Six push buttons on a robot's handle need a panel. Positions are from the centre of the window that it covers.

- Window: 37 × 66 mm with 7 mm corners, surrounded by a gasket 3 mm wide.
- The flat around the window is about 50 mm wide.
- Buttons: Ø18 bezel, M12 × 0.75 bush 8 mm long with a flat 5.3 mm from its axis, and a nut 14 mm across flats and 2 mm thick behind. All are soldered to one board, so none may turn.
- The nuts must fit inside the window.
- M2 × 8 cap screws fix the panel; they may go 5 mm deep into the handle.
- Used with gloves; dust and splashes.
- 600 a year.

Buttons in two columns of three fit the tall window. They stand 20 mm apart across and 24 mm along, which leaves at least 2 mm between bezels and keeps every nut inside the window.

The panel is 49 × 80 mm, so it overlaps gasket and window on all sides. The four screws sit in the corners at (±20.5, ±35.5), outside the gasket, where their holes can't leak. With M2 × 8 screws and 5 mm of thread, the sheet is 3 mm thick, and bush and nut have room to spare.

Each button hole is Ø12.2 with a flat, 0.1 mm clear of the bush. The flat keeps the pins in line with the board while the nut is tightened. A laser cuts such D-holes as easily as round ones, whereas a drill can't. The 5052 sheet is then tumbled and anodised, because fingers rub it all day.

The part in build123d (millimetres):

```python
"""Button panel."""

from collections import namedtuple
from functools import cache
from build123d import *

CUT_PLAY = 0.2
Metric = namedtuple("Metric", "pitch head key clear sink")
METRIC = {2: Metric(0.4, 3.8, 1.5, 2.4, 4.2), 2.5: Metric(0.45, 4.5, 2, 2.7, 4.8), 3: Metric(0.5, 5.5, 2.5, 3.2, 5.9),
          4: Metric(0.7, 7, 3, 4.3, 7.4), 5: Metric(0.8, 8.5, 4, 5.3, 9), 6: Metric(1, 10, 5, 6.6, 11),
          8: Metric(1.25, 13, 6, 9, 14), 10: Metric(1.5, 16, 8, 11, 17.5)}
Bore = namedtuple("Bore", "at along d depth thread thread_depth pitch reamed flat countersink", defaults=[0, 0, 0, False, False, 0])
PANEL_W = 49
PANEL_H = 80
PANEL_R = 7
PANEL_THICK = 3
BUTTON_THREAD = 12
BUTTON_FLAT = 5.3
BUTTONS = [(x, y) for x in (-10, 10) for y in (24, 0, -24)]
PANEL_SCREWS = [(x, y) for x in (-20.5, 20.5) for y in (-35.5, 35.5)]


def chamfered(profile):
    """The corners (r, z) of a turned profile; a third number is that corner's chamfer."""
    out = []
    for before, here, after in zip(profile[-1:] + profile[:-1], profile, profile[1:] + profile[:1]):
        corner = Vector(*here[:2])
        cut = [corner + (Vector(*p[:2]) - corner).normalized() * here[2] for p in (before, after)] if len(here) > 2 else [corner]
        out += [(p.X, p.Y) for p in cut]
    return out


def section(profile):
    with BuildSketch(Plane.XZ) as sketch:
        with BuildLine():
            Polyline(*chamfered(profile), close=True)
        make_face()
    return sketch.sketch


def make_ring(profile):
    with BuildPart() as ring:
        revolve(section(profile), Axis.Z)
    return ring.part


DOWN = Vector(0, 0, -1)


def cleared(at, along, m, depth, sink=0):
    """A clearance hole, and its counterbore if the head is sunk."""
    holes = [Bore(Vector(at), Vector(along), METRIC[m].sink, sink, flat=True)] if sink else []
    return holes + [Bore(Vector(at), Vector(along), METRIC[m].clear, depth)]


@cache
def hole_shape(d, depth, thread, thread_depth, countersink):
    mouth = [(d / 2, 0)]
    if thread:
        mouth = [(d / 2, thread_depth), (thread / 2, thread_depth), (thread / 2, 0)] if thread > d else mouth
    if countersink:
        mouth = [(d / 2, (countersink - d) / 2), (countersink / 2 + 0.05, -0.05)]
    return make_ring([(0, mouth[-1][1]), (0, depth), (d / 2, depth), *mouth])


def drill(holes):
    add([Plane(h.at, z_dir=h.along).location * hole_shape(h.d, h.depth, h.thread, h.thread_depth, h.countersink) for h in holes], mode=Mode.SUBTRACT)


def button_panel_holes():
    return [h for p in PANEL_SCREWS for h in cleared((*p, PANEL_THICK), DOWN, 2, PANEL_THICK + 0.5)]


def button_key(play=0):
    """The section of a button's threaded bush."""
    with BuildSketch() as key:
        Circle((BUTTON_THREAD + play) / 2)
        split(bisect_by=Plane.YZ.offset(BUTTON_FLAT + play / 2), keep=Keep.BOTTOM)
    return key.sketch


with BuildPart() as panel:
    with BuildSketch():
        RectangleRounded(PANEL_W, PANEL_H, PANEL_R)
        with Locations(*BUTTONS):
            add(button_key(CUT_PLAY), mode=Mode.SUBTRACT)
    extrude(amount=PANEL_THICK)
    drill(button_panel_holes())

result = panel.part
```
